Job: carry 250 A from a busbar to whichever end of a pair of swinging blades reaches it. Shaft axis is the datum, x forward, y up; the part stands square to the shaft.

The busbar is 25 mm wide with an M10 bolt at y = 69.5, tightened to 25 N m, and overlaps 12.5 mm beyond the bolt. The blades turn 45 degrees either way from level. Their contact ribs lie 29 to 39 mm from the shaft, 2.4 mm apart at rest, and must be spread to 3.0 mm. When level, the blades reach 9.1 mm above the shaft, and 8 mm of air is needed there. Arc chutes begin at x = ±32.5, and the blades' tips must leave the part inside them.

The housing offers a 12.3 mm collar at y = 33, downward-facing ledges at y = 28 from x = ±37 outward, and a top wall from y = 41.5 to 44 with an opening for the busbar end only. 20,000 a year, indoors.

Contact spread fixes the thickness at 3 mm, and a 25 mm tail then gives 250 / 75 = 3.3 A/mm². That suits ETP copper, stamped in a progressive die and silvered for the sliding contact.

The head is 83 mm wide, so one piece serves the blades on both sides. Its lower edge is level at y = 17.5, which leaves just over 8 mm to the resting blades. The edge is thinned to 1.6 mm and bevelled at 12 degrees on both faces: it enters the 2.4 mm gap freely and spreads the ribs gradually. Its ends reach x = 41.5, so the blade tips leave its edge at about x = 36, inside the chutes.

Lug torque is taken between the back of a horn, at y = 28, and the collar in the 12.5 mm hole. With about 39 mm between them, 25 N m gives 640 N. Beside that hole the copper narrows to two necks of about 9.6 mm. They are short, but will be the warmest place.

The model, in CadQuery:

```python
"""Common terminal."""

from math import radians, tan
import cadquery as cq

FIT = 0.1
BAR_W, BAR_T, BAR_HOLE, BAR_EDGE = 25, 3, 11, 12.5
TOP = 82
ROWS = 58
ENTRY = 17.5  # the level edge that enters between the blades; its outer end is the arcing horn, inside the chute
NOSE, BEVEL = 1.6, 12  # its thickness and lead-in
SHOULDER, SHOULDER_W = 41.5, 43  # of the common terminal, under the housing's top
HORN_BACK = 28
CASE = 44
ROOM = 37
STUD_AT = 33
SPIGOT_D = 12.3


def mirrored(corners, sx=-1, sy=1):
    """Half an outline, closed by its mirror image."""
    return corners + [(sx * x, sy * y, r) for x, y, r in reversed(corners)]


def outline(corners):
    """A face through corners (x, y, radius)."""
    points = [c[:2] for c in corners]
    sketch = cq.Sketch().polygon(points + points[:1])
    for x, y, r in corners:
        if r:
            sketch = sketch.vertices(cq.selectors.NearestToPointSelector((x, y, 0))).fillet(r).reset()
    return sketch


ROW_OUT = (ROWS + BAR_W) / 2
COMMON = mirrored([(ROW_OUT, ENTRY, 2), (ROW_OUT, HORN_BACK, 1.5), (ROOM - 2, HORN_BACK, 1.5), (SHOULDER_W / 2, SHOULDER, 3), (BAR_W / 2, SHOULDER, 2), (BAR_W / 2, TOP, 1.5)])
COMMON_HOLES = [(0, TOP - BAR_EDGE, BAR_HOLE), (0, STUD_AT, SPIGOT_D + 2 * FIT)]

bar = cq.Workplane("XY").placeSketch(outline(COMMON)).extrude(BAR_T / 2, both=True)
for x, y, d in COMMON_HOLES:
    bar = bar.cut(cq.Workplane("XY").center(x, y).circle(d / 2).extrude(BAR_T, both=True))

bevel = (
    cq.Workplane("YZ")
    .polyline([(ENTRY, NOSE / 2), (ENTRY + BAR_T / tan(radians(BEVEL)), NOSE / 2 + BAR_T), (ENTRY, NOSE / 2 + BAR_T)])
    .close()
    .extrude(CASE, both=True)
)
bar = bar.cut(bevel).cut(bevel.mirror("XY"))

result = bar
```
